- Holds the front ball bearing of a stepper motor in its housing and closes the housing round the turning shaft.
- Datum: the bearing's front face, on the shaft's axis.
- Bearing: outer ring 40 mm outside and 32.6 mm inside. The cap may touch only this ring.
- Housing: M42 x 1 internal thread from 0.8 to 5.5 mm ahead of the datum, ending in a flat recess floor. Nothing may stand over 1 mm above that floor.
- Shaft: 17.01 mm, up to 1,000 rpm. Its retaining ring sweeps 23.8 mm diameter and reaches 1.1 mm ahead of the datum.
- Load: 120 N outward along the axis. Fitting also draws the housing 1 mm onto the bearing.
- Tool access from the front only.
- Dust and splashes outside; about 100 °C.
- 10,000 a year.

Every working surface is round about one axis, so I turn the cap from 6061 bar. The M42 x 1 thread takes 120 N easily and also pulls the housing home. Left dry, it would have nothing to keep it from unscrewing, though: at 100 °C the aluminium housing grows about 0.01 mm more than the steel bearing over its 12 mm width, which slackens the clamp while the motor shakes. So I have the cap fitted with thread locker rated for 150 °C, spread thinly on the cap's thread only and kept off the bearing.

The cap is 5.5 mm long, flush with the recess floor. A 39.4 mm nose, 0.8 mm long, passes the end of the housing's thread and lands on the outer ring. Inside 34 mm the face is cut back 0.5 mm, clear of the bearing's seal and inner ring. Inside 26 mm it is 1.5 mm deep, which leaves 0.4 mm ahead of the retaining ring.

The bore is 18 mm. That gives 0.5 mm round the shaft over a length of 4 mm: a narrow path for dust that does not rub. It is no water seal by itself.

With access only from the front, two blind 3.5 mm holes on a 30 mm circle take a pin spanner. They are 3 mm deep and leave 2 mm of metal beneath.

The part in CadQuery (millimetres):

```python
"""Bearing cap. The outer face lies at z = 0."""

import cadquery as cq

CAP_THREAD, CAP_BORE, CAP_CHAMFER = 42, 18, 0.7  # the thread is M42 x 1, fitted with thread locker
CAP_LENGTH = 5.5
CAP_NOSE = 0.8
CAP_NOSE_D = 39.4
CAP_RELIEFS = ((34, 0.5), (26, 1.5))  # diameter and depth: clear of the bearing's seal and of the circlip
SPANNER_CIRCLE = 30
SPANNER_HOLE = 3.5
SPANNER_SINK = 4
SPANNER_DEPTH = 3

rim, back, nose = CAP_THREAD / 2, -CAP_LENGTH, CAP_NOSE - CAP_LENGTH
(wide, shallow), (narrow, deep) = CAP_RELIEFS

cap = (
    cq.Workplane("XZ")
    .polyline([
        (CAP_BORE / 2 + 0.2, 0),
        (rim - CAP_CHAMFER, 0),
        (rim, -CAP_CHAMFER),
        (rim, nose + 0.6),
        (rim - 0.6, nose),
        (CAP_NOSE_D / 2, nose),
        (CAP_NOSE_D / 2, back),
        (wide / 2, back),
        (wide / 2, back + shallow),
        (narrow / 2, back + shallow),
        (narrow / 2, back + deep),
        (CAP_BORE / 2, back + deep),
        (CAP_BORE / 2, -0.2),
    ])
    .close()
    .revolve(360, (0, 0, 0), (0, 1, 0))
    .faces(">Z")
    .workplane(origin=(0, 0, 0))
    .polarArray(SPANNER_CIRCLE / 2, 0, 360, 2)
    .cskHole(SPANNER_HOLE, SPANNER_SINK, 90, depth=SPANNER_DEPTH)
)

result = cap
```
